- Hinge pin for the wooden tail of a table ornament; the tail swings 5 degrees at up to 1.4 beats a second.
- Measured from the middle of the hinge: a fixed bronze sleeve, bored 5, reaches 5.5 to each side.
- The tail's two beech prongs stand from 6 to 10 on each side, with 5 mm holes.
- A domed cap closes each end against the prong's outer face. Caps are tapped M3, 4.6 deep, and held with threadlocker.
- The pin should turn with the tail, so that the wear falls on the bronze.
- Worst load: about 90 N across the hinge, when a hand presses the tail down.
- Dry room, clock oil in the sleeve, 200 pins a year.

A single 4.95 journal serves sleeve and prongs alike, so it pushes straight through from one side. It is turned from brass C360, which runs well in oiled bronze.

The journal ends 9 mm from the middle, 1 mm inside the prong's face. If it reached the face or beyond, a cap could tighten on the pin and leave the tail loose. As it is, the caps bear on the wood and the pin goes round with the tail. They need only be nipped up, since the threadlocker holds them.

An undercut of 2.3 fills that last millimetre, and 3 mm of M3 follows, 26 mm overall. Each prong passes 45 N to the pin about 2 mm outside the sleeve: 90 N mm, or 8 MPa in the journal. Over 3 mm of wood it presses 3 MPa.

The part in build123d (millimetres):

```python
"""Tail pin."""

from build123d import *

def capped(steps):
    """A shaft that is the same to both sides, and ends in the threads for two caps."""
    end = steps[-1][1] + RELIEF[CAP_THREAD]
    half = [*steps, (RELIEF_D[CAP_THREAD], end), (CAP_THREAD, end + STUD_L)]
    return [-half[-1][1], *((d, -z) for (d, _), (_, z) in zip(half[:0:-1], half[-2::-1])), *half]


PLAY = 0.05  # off a journal
LEAD_IN = 0.3
RELIEF, RELIEF_D = {2: 0.8, 3: 1, 4: 1.2}, {2: 1.5, 3: 2.3, 4: 3}  # behind a turned thread
TAIL_HALF = 10
CAP_THREAD = 3
STUD_L = 3
JOURNAL_D = 5
TAIL_PIN = capped([(JOURNAL_D - PLAY, TAIL_HALF - RELIEF[CAP_THREAD])])


def turned_section(steps, bore=0, edge=LEAD_IN, mouth=0):
    """Half the section of a stepped round piece, with its outer corners chamfered, and by mouth both ends of its bore."""
    places, radii = [steps[0], *(z for _, z in steps[1:])], [bore / 2, *(d / 2 for d, _ in steps[1:]), bore / 2]
    points = [(bore / 2 + mouth, places[0])]
    for k in range(1, len(radii) - 1):
        r, a, b = radii[k], places[k - 1], places[k]
        low, high = (min(edge, (r - other) / 3, (b - a) / 4) for other in (radii[k - 1], radii[k + 1]))
        points += [(r - low, a), (r, a + low)] if low > 0 else [(r, a)]
        points += [(r, b - high), (r - high, b)] if high > 0 else [(r, b)]
    points += [(bore / 2 + mouth, places[-1])] + ([(bore / 2, places[-1] - mouth), (bore / 2, places[0] + mouth)] if mouth else [])
    with BuildSketch(Plane.XZ) as section:
        Polygon(*points, align=None)
    return section.sketch


steps = TAIL_PIN
bore = 0
mouth = 0

outline = turned_section(steps, bore, mouth=mouth)
with BuildPart() as piece:
    revolve(outline, Axis.Z)

result = piece.part
```
